- Two per robot, 80 a year, inside a rubber track in mud and water.
- It joins the idler wheel's bearing housing to the rod that tensions the belt. Datum: the wheel's axle and the wheel's mid-plane.
- The housing is 32.04 mm across. Its 38 mm collar must seat 12.5 mm from the mid-plane. It holds two ball bearings, whose seats must not be squeezed.
- The rod is 12 mm ground steel, square to the axle and in the mid-plane. Its front end stands 23 mm behind the axle.
- Room: 36 mm between the wheel's discs; the belt's inner lugs pass 29 mm from the axle.
- Load at the axle: 940 N towards the rod and 440 N across it, at worst.

A press fit would close the housing's bearing seats, so the bore is 32.15 mm and retaining compound fills the gap. The rod is different: it can be pressed, 0.03 mm tight, into an 11.97 mm socket with 19 mm of grip. The cross load acts 32.5 mm from the middle of that grip, and adds about 20 MPa at the socket's ends, which 6061 carries easily.

The piece is milled from 25 mm thick stock, so the collar seats on its face at 12.5 mm. Round the bore the wall is 4.9 mm at the front, top and bottom, and 2.3 mm where the point of the socket's drill comes near. Corners of 20 mm radius keep the front within 21.4 mm of the axle, well clear of the lugs at 29. Behind the wheel the body tapers to 22 mm high at the rod, which leaves 5 mm above and below the socket.

The model, in OpenSCAD:

```openscad
// Idler eye.

$fn = 96;

UNDER = 0.03;  // off a hole that ground bar or a dowel is pressed into
BOND_GAP = 0.15;  // on the bore for the bearing housing; retaining compound fills it
BOSS_D = 32;
BEAM_W = 25;
TENSION_ROD_D = 12;
eps = 0.01;

function unit(v) = v / norm(v);

// The arc that rounds a corner [a, b, radius] between its two neighbours.
function rounded(before, here, after) =
    let (
        corner = [here[0], here[1]],
        radius = here[2],
        come = unit([before[0], before[1]] - corner),
        go = unit([after[0], after[1]] - corner),
        half = acos(come * go) / 2,
        centre = corner + unit(come + go) * radius / sin(half),
        start = corner + come * radius / tan(half) - centre,
        from = atan2(start[1], start[0]),
        sweep = 180 - 2 * half,
        steps = ceil($fn * sweep / 360)
    )
    [for (i = [0:steps]) centre + radius * [cos(from + sweep * i / steps), sin(from + sweep * i / steps)]];

// A profile through [a, b, radius] corners, given anticlockwise.
module outline(corners) {
    n = len(corners);
    polygon([
        for (i = [0:n - 1])
            each rounded(corners[(i + n - 1) % n], corners[i], corners[(i + 1) % n])
    ]);
}

// A blind hole down the z axis, with the drill's point.
module drilled(d, depth) {
    rotate_extrude()
        polygon([[0, -depth - 0.3 * d], [d / 2, -depth], [d / 2, eps], [0, eps]]);
}

module eye() {
    difference() {
        rotate([90, 0, 90])
            linear_extrude(BEAM_W, center = true)
                outline([[-42, -11, 2], [-12, -21, 20], [21, -21, 20], [21, 21, 20], [-12, 21, 20], [-42, 11, 2]]);

        rotate([0, 90, 0])
            cylinder(d = BOSS_D + BOND_GAP, h = BEAM_W + 2 * eps, center = true);

        translate([0, -42, 0])
            rotate([90, 0, 0])
                drilled(TENSION_ROD_D - UNDER, 20);
    }
}

eye();
```
